The elbow motor of a robot arm sticks out of its housing and needs protection from dust, splashes and knocks. Datum is the motor's axis where it crosses the hood's seat.

The seat is a milled ring face, 140 mm across, round a pocket 103 mm square. It has four M4 threads on a 126 mm circle, at 0°, 90°, 180° and 270°. A flat gasket 138 mm across, 0.8 mm thick once squeezed, lies between. Beyond the seat the motor is 80 mm square and ends at 99 mm. On the 0° side its plugs reach 49 mm from the axis, up to 81 mm above the seat. The hood must come off for motor changes. Beside the seat a raised pad begins 75 mm from the axis. 300 a year.

A deep closed box on a round rim is a natural casting, and 300 a year pays for a pattern but not for a metal mould. I sand-cast it in A356 on a core.

The dome is 114 mm square with 28 mm corners, 108 mm high and 4 mm thick. Inside it is 104 mm deep, which with the gasket leaves almost 6 mm beyond the motor. The sides slope 1.5° so the pattern draws. At the plugs' top, 81 mm up, the inner wall is still 51 mm from the axis, 2 mm clear of them.

The rim is about 140 mm across and covers the gasket. Four 4.5 mm holes lie opposite the flat sides, where the rim is widest. Their seats are milled to 6 mm thickness from 59 mm outward, and a 7 mm screw head clears the dome by about 2.5 mm. Only the rim, seats and holes are machined.

The part in build123d (millimetres):

```python
"""Elbow hood. Its finished rim lies on z = 0, which the squeezed gasket holds 0.8 mm above the datum."""

import math
from typing import NamedTuple
from build123d import *

Z = (0, 0, 1)
UP = (Align.CENTER, Align.CENTER, Align.MIN)
PITCH = {3: 0.5, 4: 0.7, 5: 0.8, 6: 1, 8: 1.25, 10: 1, 14: 1, 16: 2, 32: 1.5}  # M10, M14 and M32 are fine threads
CLEAR = {3: 3.4, 4: 4.5, 5: 5.5, 6: 6.6, 8: 9, 16: 18}
DRAFT, STOCK = 1.2, 2.5  # of the sand castings


class Holes(NamedTuple):
    """A pattern of like holes. They start at the points and run against out; sunk: diameter and height of the room for a head."""
    at: list
    out: tuple
    d: float
    depth: float
    kind: str = "plain"  # plain, tapped or reamed
    through: bool = True
    sunk: tuple = ()


def clear(at, out, m, depth, sunk=()):
    return Holes(at, out, CLEAR[m], depth, sunk=sunk)


def polar(r, angle, centre=(0, 0)):
    return centre[0] + r * math.cos(math.radians(angle)), centre[1] + r * math.sin(math.radians(angle))


def circle(pcd, n, start=0, centre=(0, 0), skip=()):
    return [polar(pcd / 2, start + 360 * k / n, centre) for k in range(n) if k not in skip]


def on_z(z, places):
    return [(u, v, z) for u, v in places]


HOOD_W, HOOD_R, HOOD_L, HOOD_FLANGE, HOOD_FLANGE_T, HOOD_WALL, HOOD_SPOTS = 114, 28, 108, 138, 6, 4, circle(126, 4)
HOOD_SEAT = 59  # the screws' seats begin so far from the middle


def drill(*patterns):
    """Cuts the holes in the part that is being built; a blind thread or reamed seat has its drilled hole under it."""
    for holes in patterns:
        with Locations(*[Plane(p, z_dir=holes.out) for p in holes.at]):
            Hole(holes.d / 2, holes.depth + 0.01 * holes.through)
            if holes.kind == "tapped" and not holes.through:
                Hole((holes.d - PITCH[holes.d]) / 2, holes.depth + 2 * PITCH[holes.d])
            if holes.kind == "reamed" and not holes.through:
                Hole(round(holes.d - 0.2, 1) / 2, holes.depth + 1)
            if holes.sunk:
                Cylinder(holes.sunk[0] / 2, holes.sunk[1], align=UP, mode=Mode.SUBTRACT)


def rounded_box(w, h, r, at=(0, 0), plane=Plane.XY, angle=0):
    with BuildSketch(plane) as shape:
        with Locations(at):
            RectangleRounded(w, h, r, rotation=angle)
    return shape.sketch


def disc(d, at=(0, 0), plane=Plane.XY):
    with BuildSketch(plane) as shape:
        with Locations(at):
            Circle(d / 2)
    return shape.sketch


ELBOW_DOME = (HOOD_W, HOOD_W, HOOD_R, HOOD_L, 1.5)


def hood_casting(flange, dome):
    """A hood with its rim on z = 0; flange is the outline of the rough rim."""
    with BuildPart() as hood:
        extrude(rounded_box(*dome[:3], plane=Plane.XY.offset(HOOD_FLANGE_T - 1)), dome[3] - HOOD_FLANGE_T + 1, taper=dome[4])
        fillet(hood.edges().group_by(Axis.Z)[-1], 2 * HOOD_WALL)
        extrude(flange, HOOD_FLANGE_T + 2 * STOCK - 1, taper=DRAFT)
    return hood.part


def hood_room(dome):
    width, height, corner, length, slope = dome
    wider = 2 * (HOOD_FLANGE_T - 1 + STOCK) * math.tan(math.radians(slope)) - 2 * HOOD_WALL
    with BuildPart() as room:
        extrude(rounded_box(width + wider, height + wider, corner - HOOD_WALL + 1, plane=Plane.XY.offset(-STOCK)), length + STOCK - HOOD_WALL, taper=slope)
        fillet(room.edges().group_by(Axis.Z)[-1], HOOD_WALL)
    return room.part


def elbow_hood_casting():
    return hood_casting(disc(HOOD_FLANGE + 2, plane=Plane.XY.offset(-STOCK)), ELBOW_DOME)


HOOD_HOLES = clear(on_z(HOOD_FLANGE_T, HOOD_SPOTS), Z, 4, HOOD_FLANGE_T)

with BuildPart() as hood:
    add(elbow_hood_casting())
    add(hood_room(ELBOW_DOME), mode=Mode.SUBTRACT)
    split(bisect_by=Plane.XY, keep=Keep.TOP)
    with BuildSketch(Plane.XY.offset(HOOD_FLANGE_T)):
        Rectangle(HOOD_FLANGE + 10, HOOD_FLANGE + 10)
        Rectangle(2 * HOOD_SEAT, 2 * HOOD_SEAT, mode=Mode.SUBTRACT)
    extrude(amount=STOCK, mode=Mode.SUBTRACT)
    drill(HOOD_HOLES)

result = hood.part
```
